Turning grip for a small handwheel on a machine tool accessory. The user winds it up to 90 turns at a time with a few fingers.

- Pivot: a bought shoulder screw, fixed in the wheel 48 mm from its axis. Its shoulder is 8 mm in diameter and 35 mm long from the wheel's face; the head is 13 mm across and 5.5 mm high.
- The grip must spin freely on the shoulder, and the screw's head must not touch the hand.
- Wheel face: flat only from 38 to 58 mm from the wheel's axis.
- Force: 60 N across the grip, at up to 100 turns a minute.
- It meets coolant, oil and iron chips, and gets a drop of oil now and then.
- One for each machine, 300 a year.

The grip is a sleeve that runs directly on the shoulder screw. I turn it from free-cutting steel, which machines quickly at this size, then tumble and blacken it.

The outside is 16 mm. It covers 40 to 56 mm from the wheel's axis, so its end stays on the flat of the wheel. The length is 42 mm, for two or three fingers.

The bore is 8.1 mm, for 0.1 mm of clearance. At 60 N the pressure is 60 / (8 × 34.6) = 0.2 MPa, so an oiled steel pair is enough and no bush is needed.

The bore ends at 34.6 mm, against a 35 mm shoulder. The 0.4 mm of float means that tightening the screw can't clamp the grip. Beyond it a 13.4 mm counterbore, 7.4 mm deep, hides the screw's head at least 1.5 mm below the end. It leaves a 1.3 mm wall there, and the outer edge has a 1 mm radius.

CAD program (CadQuery, mm):

```python
"""Grip."""

import cadquery as cq

GRIP_L = 42
GRIP_BORE = 8.1
GRIP_SEAT = 34.6


grip = (
    cq.Workplane("XY")
    .circle(16 / 2)
    .extrude(GRIP_L)
    .faces("<Z")
    .edges()
    .chamfer(1)
    .faces(">Z")
    .edges()
    .fillet(1)
    .faces(">Z")
    .workplane()
    .cboreHole(GRIP_BORE, 13.4, GRIP_L - GRIP_SEAT)
)

result = grip
```
